The last gear of a robotic mower's wheel drive turns the wheel's shaft at 38.5 rpm, with 2.8 N m in steady work and 6 N m at the current limit, in both directions. Measured from the gear case's back face, it sits on a 12 mm shaft between a spacer that ends at 16 mm and a shaft collar that starts at 30; a 4 x 4 x 12 mm key lies from 17 to 29 and stands 1.5 mm out of the shaft. Its pinion has 12 teeth of module 1.25, shifted +0.35, is 41.25 mm away and reaches from 21.2 to 28.2 mm; the reduction is 4.5 to 1. On the pinion's axis a wheel of 27.6 mm tip radius turns from 16.2 to 21.2 mm. The case wall is 36.5 mm from the shaft's axis, and the gear runs in grease. Make 40,000 a year, two for each mower.

Six newton metres at a pitch radius of 33.75 mm put 178 N on a tooth and 6 / 0.006 = 1000 N on the key. The key's straight 8 mm bears on 1.5 mm of height, or 83 MPa, which calls for steel. Pressed powder gives teeth and keyway in one stroke round a keyed core rod.

The gear has 54 teeth of module 1.25, shifted −0.35 to pair with the pinion, and is 69 mm over the tips. The teeth are 8 mm wide, from 22 to 30 mm, so they cover the pinion's upper part and pass 0.8 mm above the neighbouring wheel.

Below them a 22 mm hub fills the length to the spacer and gives the key its full seat. That wheel's tips come within 13.65 mm of the shaft's axis, so the hub's 11 mm radius clears them by 2.6 mm. The gear is hardened to 50 HRC for wear. Its bore is 12 H8 and its keyway 4 JS9, both held after hardening, because the drive reverses. With each 0.1 mm wider than the shaft and the key, the gear would slip 0.1 x 33.75 / 6.75 = 0.5 mm at its teeth at every reversal and knock on the key. JS9 leaves an h9 key 0.045 mm of play at most, or 0.23 mm at the teeth.

CAD program (FreeCAD, mm):

```python
"""Output gear."""

import math
import FreeCAD as App
import Part
from FreeCAD import Vector

STAGES = [(0.8, 12, 60), (1.0, 12, 54), (1.25, 12, 54)]  # module, pinion, wheel
SHIFT = 0.35
BACKLASH = 0.12
GEAR_Z = [(5.8, 13.8), (6.3, 13.3, 21.3), (16.2, 21.2, 28.2), (16, 22, 30)]  # faces of the motor pinion, the two clusters and the output gear
SHAFT_D = 12


def polar(r, angle, z=0):
    return Vector(r * math.cos(math.radians(angle)), r * math.sin(math.radians(angle)), z)


def teeth(module, count, shift, z=0):
    """The outline of an involute gear of 20 degrees, with a tooth on +x."""
    pitch, pressure = module * count / 2, math.radians(20)
    base, tip, root = pitch * math.cos(pressure), pitch + module * (0.95 + shift), pitch - module * (1.25 - shift)

    def involute(r):
        a = math.acos(min(base / r, 1))
        return math.tan(a) - a

    def half(r):
        thickness = module * (math.pi / 2 + 2 * shift * math.tan(pressure) - BACKLASH / 2)
        return math.degrees(thickness / (2 * pitch) + involute(pitch) - involute(r))

    def at(r, side, k):
        return polar(r, k * 360 / count + side * half(r), z)

    start = max(root, base)
    radii, edges = [start, start + (tip - start) * 0.45, tip], []
    for k in range(count):
        edges.append(Part.Arc(*[at(r, -1, k) for r in radii]).toShape())
        edges.append(Part.LineSegment(at(tip, -1, k), at(tip, 1, k)).toShape())
        edges.append(Part.Arc(*[at(r, 1, k) for r in reversed(radii)]).toShape())
        gap = [at(start, 1, k), at(start, -1, k + 1)]
        if root < base - 0.01:
            gap[1:1] = [at(root, 1, k), at(root, -1, k + 1)]
        edges += [Part.LineSegment(p, q).toShape() for p, q in zip(gap, gap[1:])]
    return Part.Face(Part.Wire(edges))


def toothed(stage, wheel, z0, z1):
    module, *counts = STAGES[stage]
    return teeth(module, counts[wheel], -SHIFT if wheel else SHIFT, z0).extrude(Vector(0, 0, z1 - z0))


def output_bore(z0, z1):
    bore = Part.makeCylinder(SHAFT_D / 2, z1 - z0, Vector(0, 0, z0))
    keyway = Part.makeBox(8.1, 4, z1 - z0, Vector(0, -2, z0))
    keyway = keyway.makeFillet(0.5, [e for e in keyway.Edges if e.BoundBox.ZLength > 1])
    return bore.fuse(keyway)  # bore 12 H8 and keyway 4 JS9 after hardening; the keyway ends 0.6 above the key's top


low, middle, top = GEAR_Z[3]
hub = Part.makeCylinder(22 / 2, middle - low, Vector(0, 0, low))
gear = toothed(2, 1, middle, top).fuse(hub)
gear = gear.cut(output_bore(low, top)).removeSplitter()

result = gear
Part.show(result)
```
